The outer end of each cleaning head needs a top cover round its dust bin. Take X from the robot's centre with the head fully in, Y from the head's centre line, heights from the suction cup's lip, in mm.

The cover stands on the base's rim at 53. That outline is 180 wide at X 343, where the side covers end, and closes to a rounded tip at X 479. Screws come up from seats at 50, at X 352 with Y ±68 and ±81, and at X 441 with Y ±44. The bin drops in from above, often by feel. It is 108 wide up to X 424, then narrows to 40 at X 457, and stands at 61. Two sensors at (460, ±14) reach 56.5. The head slides under rails whose lower edge is at 74. It works in strong sun; 4,000 a year.

The space between the rim at 53 and the rails at 74 sets the height. I put the top at 67, which leaves 7 mm for the rails to pass and clears the sensors below.

It is a 2 mm shell in ASA, moulded upright, that follows the base's outline. A broad chamfer of about 6.5 mm runs round the top edge. The bin's opening splits the cover into two long arms joined only at the tip, so the inside corners get a 2 mm radius and each arm has three screws. The six bosses reach down to the seats at 50.

The opening is 0.5 mm larger than the bin all round. Its upper edge flares at 45° over the last 1.5 mm, so a bin lowered by feel finds its way in.

The part in build123d (millimetres):

```python
"""Nose deck."""

import math
from build123d import *

WALL = 2.0
DRAFT = 1.0
RIB_DRAFT = 0.5
INSIDE_R = WALL / 2
BOSS_D = 6.5
PILOT_D = 2.3
SEAM_Z = 53
HOOD_Z = 61
DECK_Z = 70
HEAD_X = 59
WING_Y = 90
COVER_Y = 54
HEAD_PLAN = [(HEAD_X, -WING_Y, 4), (360, -WING_Y, 120), (440, -67, 25), (484, 0, 24), (440, 67, 25), (360, WING_Y, 120), (HEAD_X, WING_Y, 4)]
SIDE_END = 343
NOSE_Z = 67
NOSE_SCREWS, SINK_Z = [(352, 68), (352, 81), (441, 44)], 50
BIN_X, BIN_CORNER, BIN_TIP, BIN_TIP_Y = 246, 424, 457, 20
SIDES = (1, -1)


def lean(height, draft=DRAFT):
    return abs(height) * math.tan(math.radians(draft))


def rect(u0, u1, v0, v1, r=0):
    return [(u0, v0, r), (u1, v0, r), (u1, v1, r), (u0, v1, r)]


def paired(points):
    """Each point and its mirror image across the centre line."""
    return [(x, side * y) for x, y in points for side in SIDES]


def outline(corners, inset=0.0):
    """A closed wire through corners (u, v) or (u, v, radius), moved inward by inset."""
    if sum(a[0] * b[1] - a[1] * b[0] for a, b in zip(corners, corners[1:] + corners[:1])) < 0:
        corners = corners[::-1]
    points, stops = [Vector(c[0], c[1]) for c in corners], []
    for k, corner in enumerate(corners):
        come, go = (points[k] - points[k - 1]).normalized(), (points[(k + 1) % len(points)] - points[k]).normalized()
        turn = math.atan2(come.cross(go).Z, come.dot(go))
        inward = Vector(-come.Y - go.Y, come.X + go.X).normalized()
        at = points[k] + inward * (inset / math.cos(turn / 2))
        if len(corner) < 3 or not corner[2]:
            stops.append([at])
            continue
        r = max(corner[2] - math.copysign(1, turn) * inset, 0.2)
        reach = r * abs(math.tan(turn / 2))
        stops.append([at - come * reach, at + inward * math.copysign(r / math.cos(turn / 2) - r, turn), at + go * reach])
    edges = []
    for stop, following in zip(stops, stops[1:] + stops[:1]):
        if len(stop) == 3:
            edges.append(Edge.make_three_point_arc(*stop))
        edges.append(Edge.make_line(stop[-1], following[0]))
    return Wire(edges)


def pad(corners, start, end, inset=0.0, draft=DRAFT, plane=Plane.XY):
    """An extrusion that has its outline at start and narrows by the draft toward end."""
    first = plane.offset(start) * outline(corners, inset)
    if not draft:
        return Solid.extrude(Face(first), plane.z_dir * (end - start))
    return Solid.make_loft([first, plane.offset(end) * outline(corners, inset + lean(end - start, draft))], ruled=True)


def post(at, d, start, end, draft=RIB_DRAFT, plane=Plane.XY):
    """A round boss or core pin: d across at start, narrowing by the draft toward end."""
    base = Plane(plane.from_local_coords((*at, start)), plane.x_dir, plane.z_dir * math.copysign(1, end - start))
    if not draft:
        return Solid.make_cylinder(d / 2, abs(end - start), base)
    return Solid.make_cone(d / 2, d / 2 - lean(end - start, draft), abs(end - start), base)


def pilot(at, start, end, plane=Plane.XY):
    """The cored hole for a tapping screw, with its lead-in."""
    way = math.copysign(1, end - start)
    return post(at, PILOT_D + 0.15, start, end, RIB_DRAFT, plane).fuse(post(at, PILOT_D + 0.8, start, start + way * 0.6, 35, plane))


def cut(*solids):
    add(list(solids), mode=Mode.SUBTRACT)


def round_inside(builder, radius, where=lambda at: True):
    """Rounds the sharp inside corners of the part that is being built; where picks among them by their middles."""
    def hollow(edge, one, other):
        at = edge.position_at(0.5)
        a, b = one.normal_at(at), other.normal_at(at)
        return a.get_angle(b) > 35 and builder.part.is_inside(at + (a - b).normalized() * 0.05)

    beside = {}
    for face in builder.faces():
        for edge in face.edges():
            beside.setdefault(edge, []).append(face)
    fillet([edge for edge, faces in beside.items() if len(faces) == 2 and where(edge.position_at(0.5)) and hollow(edge, *faces)], radius)


BIN_PLAN = [(BIN_X - 30, -COVER_Y, 12), (BIN_CORNER, -COVER_Y, 16), (BIN_TIP, -BIN_TIP_Y, 10), (BIN_TIP, BIN_TIP_Y, 10), (BIN_CORNER, COVER_Y, 16),
            (BIN_X - 30, COVER_Y, 12)]


def nose_shell(inset=0.0):
    plan = [(SIDE_END - 60, -WING_Y, 12), *HEAD_PLAN[1:-1], (SIDE_END - 60, WING_Y, 12)]
    body = pad(plan, SEAM_Z, NOSE_Z - inset, inset)
    return body.chamfer(6.5 - 0.6 * inset, None, body.faces().sort_by(Axis.Z)[-1].edges())


room = nose_shell(WALL / 2).fuse(pad(rect(0, 500, -90, 90), 40, SEAM_Z, draft=0))
with BuildPart() as deck:
    add(nose_shell())
    cut(nose_shell(WALL))
    round_inside(deck, 2 * INSIDE_R)
    add([post(at, BOSS_D - 0.5, SINK_Z, NOSE_Z, -RIB_DRAFT) & room for at in paired(NOSE_SCREWS)])
    cut(*[pilot(at, SINK_Z, NOSE_Z - WALL - 0.3) for at in paired(NOSE_SCREWS)])
    cut(pad(rect(200, SIDE_END + 0.3, -100, 100), 40, DECK_Z, draft=0), pad(BIN_PLAN, HOOD_Z, DECK_Z, -0.5, 0))
    cut(pad(BIN_PLAN, NOSE_Z - 1.5, NOSE_Z + 0.5, -0.5, -45))  # leads the bin in

result = deck.part
```
